A flat cover, 93 × 110 × 2.5 mm, closes the sensor well of a router spindle against wood dust and lies flush in a recess 3.5 mm deep. Measured from the cover's rear left corner, the well spans 9 to 81 mm across and 4 to 44 mm forward, and a cable slot runs on from it, 64 to 74 mm across, to 81 mm forward. The recess floor is made of two blocks that meet 48 mm forward and may differ slightly in height; six M3 screws stand 4.5 and 88.5 mm across, at 7.5, 36.5 and 102.5 mm forward, and the seal goes between cover and floor.

The cover leaves 1 mm above the recess floor, and the floor may have a small step where the two blocks meet. Solid rubber would need a high screw force to follow that step, and the cover is thin. I use 1.5 mm foam, squeezed by a third.

The outline is the cover's own, 93 × 110 mm with 3 mm corners. A frame 9.5 mm wide takes the screws inside the strip: their 3.4 mm holes keep 2.8 mm of foam outside and 3.3 mm inside. The middle is left open for the sensors and cables.

The rear edge is the weak place. The well starts 4 mm from it, so only 4 mm of the strip bears there and the rest hangs over the opening. The frame is laser-cut from sheet, which needs no tool.

CAD program (build123d, mm):

```python
"""Cover gasket.

The origin is the middle of the rear edge, 46.5 mm to the right of the cover's rear left corner; x runs to the right, y forward and z up.
"""

from typing import NamedTuple
from build123d import *

UP = (0, 0, 1)


class Holes(NamedTuple):
    """Like holes, drilled into a face that looks toward `out`."""
    name: str
    out: tuple
    mouths: list
    d: float
    depth: float
    thread: tuple = None  # diameter, pitch, depth
    seat: tuple = None  # counterbore: diameter, depth
    sink: float = None  # diameter of a 90 degree countersink
    fit: bool = False  # reamed


COVER_X, COVER_W, COVER_Y, COVER_T = -7.5, 93, 90, 2.5
COVER_L = 110
COVER_SCREWS = [(COVER_X + side * 42, COVER_Y + y) for y in (7.5, 36.5, COVER_L - 7.5) for side in (-1, 1)]
COVER_SEAL_T = 1.5
COVER_SEAL_W = 9.5
COVER_HOLES = [Holes("screws", UP, [(x - COVER_X, y - COVER_Y, COVER_T) for x, y in COVER_SCREWS], 3.4, COVER_T, sink=6.72)]


def rounded(corners):
    with BuildSketch() as outline:
        Polygon(*[corner[:2] for corner in corners], align=None)
        for x, y, radius in corners:
            if radius:
                fillet(outline.vertices().sort_by_distance((x, y, 0))[0], radius)
    return outline.sketch


def panel(x, y, w, length, radius):
    return rounded([(x + i * w / 2, y + k * length, radius) for i, k in [(-1, 0), (1, 0), (1, 1), (-1, 1)]])


with BuildPart() as piece:
    with BuildSketch():
        add(panel(0, 0, COVER_W, COVER_L, 3))
        add(panel(0, COVER_SEAL_W, COVER_W - 2 * COVER_SEAL_W, COVER_L - 2 * COVER_SEAL_W, 3), mode=Mode.SUBTRACT)
        with Locations(*[mouth[:2] for mouth in COVER_HOLES[0].mouths]):
            Circle(1.7, mode=Mode.SUBTRACT)
    extrude(amount=COVER_SEAL_T)

result = piece.part
```
